Dark front of a humanoid robot's head. Datum: the neck's axis at the underside of the head, z up, face toward -y, mm.

- Its outside continues the head's surface. Half width and face position by height: z 12: 55, -65; z 55: 70, -78; z 108: 77, -80; z 153: 73, -75; z 182: 52, -52; crown at z 192.
- Side cheeks meet it at x = ±54, forward of y = -22, and carry it. The rear shell meets it at y = -22 up to z 165, and above that at y = 30 and, from there forward to y = -22, at x = ±54. The base edge is at z 3.
- Behind it is a stereo camera with two 10 mm lens barrels. Their fronts are at x ±16, y -76, z 113, and look 20 degrees down. Nothing may dim or distort the view.
- A microphone behind it must hear speech.
- Five a year, indoors, no load but handling.

A double-curved, dark, smooth face at five a year suits a resin print, tinted right through so that scratches do not show white. The wall follows the head's surface inside and out; it is 3 mm in the middle of the face, and thickens to a little over 4 mm toward chin and crown.

Tinted resin in front of the lenses would dim them and upset the depth image, so they look out through two open 14 mm ports. These leave 2 mm round each barrel and are cut along the line of sight, 20 degrees down; a port cut level would leave less room on one side. A 4 mm hole at z 77 lets sound in.

The edges stop 0.05 mm short of each seam line, which leaves a 0.1 mm joint if the neighbours do the same. There are no bosses or screws: the edges at the sides, 4 mm wide or more, are glued to the cheeks, and the three come off as one face. Behind y = -22 the side edges meet the rear shell, and stay free of glue.

The part in CadQuery (millimetres):

```python
"""Visor."""

import math
import cadquery as cq

HEAD_ROWS = [(0, 45, -55, 44), (12, 55, -65, 58), (30, 63, -73, 70), (55, 70, -78, 80), (82, 75, -80, 86), (108, 77, -80, 88), (132, 77, -79, 87),
             (153, 73, -75, 83), (170, 65, -66, 74), (182, 52, -52, 60), (189, 35, -34, 42), (192, 16, -13, 21)]  # height, half width, face, back
HEAD_WALL, HEAD_SPLIT, VISOR_HALF, SEAM = 3, -22, 54, 0.1
CAMERA = (64, 22, 22)
CAMERA_Y = -37
CAMERA_KINK = 90
CAMERA_UP = 35
CAMERA_TILT = 20
BASELINE, LENS, PORT_D, MICROPHONE = 32, (10, 7), 14, (4, 77)  # lens barrels and their ports in the visor; size and height of the microphone's
X = cq.Vector(1, 0, 0)


def polar(r, angle):
    return r * math.cos(math.radians(angle)), r * math.sin(math.radians(angle))


def bulge(t, n):
    return math.copysign(abs(t) ** (2 / n), t) if abs(t) > 1e-9 else 0


def oval(z, half_u, v0, v1, n):
    """A section between an ellipse (n = 2) and a rectangle, for a loft."""
    points = [cq.Vector(half_u * bulge(u, n), (v0 + v1) / 2 + (v1 - v0) / 2 * bulge(v, n), z) for u, v in (polar(1, 15 * k - 97.5) for k in range(24))]
    return cq.Wire.assembleEdges([cq.Edge.makeSpline(points, periodic=True, parameters=[float(k) for k in range(25)])])


CAMERA_RISE = cq.Vector(0, *polar(1, 90 + CAMERA_TILT))
CAMERA_SEAT = cq.Plane(cq.Vector(0, CAMERA_Y, CAMERA_KINK) + CAMERA_RISE * CAMERA_UP, X, X.cross(CAMERA_RISE))  # on the camera's back; z is its line of sight


def skull(inset):
    """The head's outer body, or one that lies so far inside it."""
    top = HEAD_ROWS[-1][0]
    sections = [oval(inset + z * (top - 2 * inset) / top, w - inset, face + inset, back - inset, 3.1) for z, w, face, back in HEAD_ROWS]
    return cq.Workplane(obj=cq.Solid.makeLoft(sections))


def visor_zone(grow):
    """The visor runs from the chin up over the crown."""
    return (
        cq.Workplane("YZ")
        .polyline([(-120, HEAD_WALL - grow), (HEAD_SPLIT + grow, HEAD_WALL - grow), (HEAD_SPLIT + grow, 165 - grow), (30 + grow, 165 - grow), (30 + grow, 220), (-120, 220)])
        .close()
        .extrude(VISOR_HALF + grow, both=True)
    )


# the lenses look out through open ports
ports = (
    cq.Workplane(CAMERA_SEAT)
    .workplane(offset=CAMERA[1] + LENS[1 - 1] - LENS[0] + LENS[1] + 10)
    .pushPoints([(BASELINE / 2, 0), (-BASELINE / 2, 0)])
    .circle(PORT_D / 2)
    .extrude(-15)
)
microphone = cq.Workplane("XZ", origin=(0, -90, MICROPHONE[1])).circle(MICROPHONE[0] / 2).extrude(-20)

visor = skull(0).cut(skull(HEAD_WALL)).intersect(visor_zone(-SEAM / 2)).cut(ports).cut(microphone)

result = visor
```
